- Seat for a mains adapter on the frame of a tricycle.
- The frame tube is 18 mm steel, about 30 degrees from upright, and can be welded to. It leans inward and forward as it rises. The adapter lies along its outer side, and its lower end slopes down 23 degrees toward the front.
- Adapter: 60 mm wide, 32 thick, 126 long, 270 g. It is held by double-sided tape and must not slide down if the tape creeps.
- The mains inlet is in the middle of the adapter's lower end. Its plug is 25 mm wide and 17 mm thick and must go in and out freely.
- Hands and cables touch the part.
- Made once; dry rooms.

Tape needs a flat face, and a round tube offers none. A strip of 1.21 mm steel sheet welded along the tube gives 32 × 100 mm of it, well inside the adapter's outline so that no edge sticks out beside it.

Its lower end is folded up into a ledge on which the adapter stands. Of the 2.6 N of weight the ledge takes 2.3 N, and it stops the adapter from sliding down the tube. It does not stop it sideways: the ledge slopes 23 degrees toward the front, so 1.0 N pulls the adapter along it. The tape has to hold that and keep the adapter against the strip, a light load for some 30 cm² of tape. But if the tape creeps, friction may not hold the adapter on such a slope, and it can slide down toward the front and off the ledge. So the cradle alone misses that need. A cable tie must be added, drawn tight round adapter and tube at the middle of the strip: the adapter cannot move far sideways without stretching it. The plug sets the ledge's height: it is centred in 32 mm and 17 mm thick, so it begins 7.5 mm from the adapter's back. A 6.5 mm ledge stays 1 mm clear.

The sheet is laser cut with 6.5 mm corners at the free end, folded once, and tumbled so that no sharp edge meets a hand or lead. Low-carbon sheet folds tightly and welds easily to the tube.

CAD program (OpenSCAD, mm):

```openscad
// Adapter cradle. x runs up the frame tube from the ledge, z outward from the tube.

$fn = 96;

// the adapter lies on it and stands on its ledge
cradle_t = 1.21;
cradle_w = 32;
cradle_l = 100;
cradle_ledge = 6.5;

top = cradle_t + cradle_ledge;
eps = 0.01;

// Points on an arc around a centre, from angle a to angle b.
function arc(centre, r, a, b, n = $fn / 4) =
    [for (i = [0:n]) centre + r * [cos(a + (b - a) * i / n), sin(a + (b - a) * i / n)]];

// Side view, x and z: the bend's inner and outer arcs share a centre.
module profile() {
    bend = [cradle_t, 2 * cradle_t];
    polygon(concat(
        [[cradle_l + eps, 0], [cradle_l + eps, cradle_t]],
        arc(bend, cradle_t, 270, 180),
        [[0, top], [-cradle_t, top]],
        arc(bend, 2 * cradle_t, 180, 270)
    ));
}

// Top view, x and y: the far end has rounded corners.
module plan() {
    hull() {
        translate([-cradle_t - eps, -cradle_w / 2])
            square([cradle_t, cradle_w]);
        for (side = [-1, 1])
            translate([cradle_l - cradle_ledge, side * (cradle_w / 2 - cradle_ledge)])
                circle(r = cradle_ledge);
    }
}

intersection() {
    rotate([90, 0, 0])
        linear_extrude(height = cradle_w + 2 * eps, center = true)
            profile();
    translate([0, 0, -eps])
        linear_extrude(height = top + 2 * eps)
            plan();
}
```
